A draw-wire sensor measures the height of a housing that slides on a vertical 20 mm column. From the column's axis, the wire comes down 35 mm to the right and ends in an M3 stud, secured by a nut from below. The housing is 38 mm wide and its right side lies at 20 mm; its flat top has two M3 threads, 15.5 mm to the right and 14.5 mm to front and back. A beam is afterwards screwed flat to the housing's front face; from 6 to 20 mm to the right it rises 9 mm above the top. What is needed is the piece that holds the wire's end to the housing, without touching the column. The wire pulls up with a few newtons, but a careless hand may press with 100 N. Quantity: 150 a year, dry indoor use.

The wire ends 15 mm outside the housing, so a flat plate on its top can simply reach out to it. No bend is needed, and the nut has free space below.

At the housing's edge the plate is 36 mm wide. A 100 N push on the stud gives 1.5 N m there; with 3 mm thickness the section modulus is 54 mm³ and the stress 28 MPa, which 6061 takes without a permanent bend. The wire's own pull hardly counts.

The inner edge stops at 11 mm, 1 mm clear of the column. Outside the housing the plate tapers to 10 mm at its tip, with 3 mm corner radii, as hands pass here. All three holes are 3.4 mm for M3.

The plate stops 1 mm short of the housing's faces at front and back. At the housing's full 38 mm its front edge would be flush with the front face, and the screws' play of 0.2 mm would let it stand proud and hold the beam off its seat. At 36 mm, 0.8 mm is left even with the play taken up.

Outline and holes are laser-cut together; then the plate is tumbled and anodised all over.

The part in build123d (millimetres):

```python
"""Wire tab. Takes the end of the height encoder's wire"""

import itertools
from build123d import *

CLEARANCE = {2: 2.4, 2.5: 2.9, 3: 3.4, 4: 4.5, 5: 5.5, 6: 6.6, 8: 9}
LIFT_W = 38
WIRE_X, WIRE_TAB_T, WIRE_TAB_SCREW = 35, 3, (15.5, 14.5)


def pm(size, middle=0):
    return (middle - size, middle + size)


def grid(*axes):
    """Every point of the given x, y and z values."""
    return list(itertools.product(*(a if isinstance(a, (tuple, list)) else (a,) for a in axes)))


def outline(*corners, mode=Mode.ADD):
    """Adds a closed outline of corners (x, y) or (x, y, radius) to the open sketch."""
    face = Face(Wire.make_polygon([corner[:2] for corner in corners]))
    for x, y, *radius in corners:
        if radius:
            face = face.fillet_2d(radius[0], [face.vertices().sort_by_distance((x, y, 0))[0]])
    add(face, mode=mode)


half = LIFT_W / 2 - 1  # stays behind the housing's front face, where the beam seats
with BuildPart() as part:
    with BuildSketch():
        outline((11, -half, 1), (22, -half, 3), (WIRE_X + 6, -5, 3), (WIRE_X + 6, 5, 3), (22, half, 3), (11, half, 1))
        with Locations(*grid(WIRE_TAB_SCREW[0], pm(WIRE_TAB_SCREW[1])), (WIRE_X, 0)):
            Circle(CLEARANCE[3] / 2, mode=Mode.SUBTRACT)
    extrude(amount=WIRE_TAB_T)

result = part.part
```
